Please design the small half of a compound gear in a servo's reduction. Heights are from its foot, which runs on a bronze bush.

- It turns on a fixed, hardened 2.00 mm pin at up to 6,000 rpm and passes on 0.033 N m at stall.
- A plastic wheel, 1.2 mm thick, goes on from below and lies between 0.1 and 1.3 mm. It brings in the torque.
- It drives a brass wheel of 49 teeth, module 0.3, 20 degrees, profile shift -0.4, at standard centres of 9.0 mm. That wheel lies between 1.7 and 2.95 mm.
- Another gear on the same pin rests on its top, from 3.4 mm up.
- A large wheel, 17.1 mm across the tips, turns 10.75 mm away with its underside at 3.45 mm. The pinion must never touch it, though it can float up by 0.2 mm.

Greased, closed case. 20,000 a year.

Centres of 9.0 mm at module 0.3 make 60 teeth in all, so the pinion has 11. That few would be undercut, hence a profile shift of +0.4, which matches the wheel's -0.4.

The tooth force is 0.033 N m / 1.65 mm = 20 N on a very small tooth. Pre-hardened 42CrMo4 bears it and can be hobbed as it is, with no quench to move the bore. The bore is reamed to 2.01 mm, for 0.01 mm of play.

A hob can't stop against a shoulder, so the teeth run through and are turned down to 3.6 mm stubs over the lowest 1.3 mm. The plastic wheel is pressed over these, and they carry its torque.

The tips pass the large wheel's by 0.13 mm, which is too little to rely on. The teeth therefore end at 3.0 mm, and a plain 2.7 mm neck goes on to 3.35 mm for the gear above. Fully floated up, the teeth still stay 0.25 mm below that wheel.

The model, in CadQuery:

```python
"""First pinion."""

from math import acos, cos, pi, radians, sin, tan
import cadquery as cq


class Teeth:
    def __init__(self, module, count, shift, backlash):
        self.module = module
        self.count = count
        self.shift = shift
        self.backlash = backlash  # comes off each tooth

    @property
    def tip_d(self):
        return self.module * (self.count + 2 + 2 * self.shift)

    @property
    def root_d(self):
        return self.module * (self.count - 2.5 + 2 * self.shift)


PINION_1 = Teeth(0.3, 11, 0.4, 0.03)
PRESSURE_ANGLE = 20
STUB_1_D = 3.6
LEAD_IN, MOUTH = 0.2, 0.3  # the stubs' lead-in: off the radius, and along the axis
GEAR_BORE = 2.01
BUSH_D = 3.6
PINION_1_L = 3.35
STUB_1_L = 1.3
NECK_1_D, NECK_1_L = 2.7, 0.35  # the gear above bears on this plain end, so the teeth can't float up to the large wheel


def tooth_outline(teeth):
    """Involute teeth, radial under the base circle; the first one lies on +X."""
    m, angle = teeth.module, radians(PRESSURE_ANGLE)
    tip, root = teeth.tip_d / 2, teeth.root_d / 2
    base = m * teeth.count / 2 * cos(angle)
    thickness = m * (pi / 2 + 2 * teeth.shift * tan(angle)) - teeth.backlash
    knee = base + (tip - base) / 3

    def flank(r, middle, side):
        pressure = acos(min(base / r, 1))
        turn = middle + side * (thickness / (m * teeth.count) + tan(angle) - angle - tan(pressure) + pressure)
        return r * cos(turn), r * sin(turn)

    pitch = 2 * pi / teeth.count
    outline = cq.Workplane("XY").moveTo(*flank(root, 0, -1))
    for k in range(teeth.count):
        a = k * pitch
        outline = (
            outline.lineTo(*flank(base, a, -1))
            .threePointArc(flank((base + knee) / 2, a, -1), flank(knee, a, -1))
            .threePointArc(flank((knee + tip) / 2, a, -1), flank(tip, a, -1))
            .threePointArc(flank(tip, a, 0), flank(tip, a, 1))
            .threePointArc(flank((knee + tip) / 2, a, 1), flank(knee, a, 1))
            .threePointArc(flank((base + knee) / 2, a, 1), flank(base, a, 1))
            .lineTo(*flank(root, a, 1))
            .threePointArc(flank(root, a + pitch / 2, 0), flank(root, a + pitch, -1))
        )
    return outline.close()


def thrust_d(teeth):
    """The flat end of a pinion's stubs, which bears on a bush or boss."""
    return max(teeth.root_d - 0.1, BUSH_D - 2 * LEAD_IN)


teeth = PINION_1
r = STUB_1_D / 2

around_stub = (
    cq.Workplane("XZ")
    .polyline([
        (thrust_d(teeth) / 2, 0),
        (r, MOUTH),
        (r, STUB_1_L),
        (teeth.tip_d, STUB_1_L),
        (teeth.tip_d, 0),
    ])
    .close()
    .revolve(360, (0, 0, 0), (0, 1, 0))
)
neck = cq.Workplane("XY").circle(NECK_1_D / 2).extrude(PINION_1_L)

result = (
    tooth_outline(teeth)
    .extrude(PINION_1_L - NECK_1_L)
    .union(neck)
    .cut(around_stub)
    .faces(">Z")
    .workplane(origin=(0, 0, 0))
    .hole(GEAR_BORE)
)
```
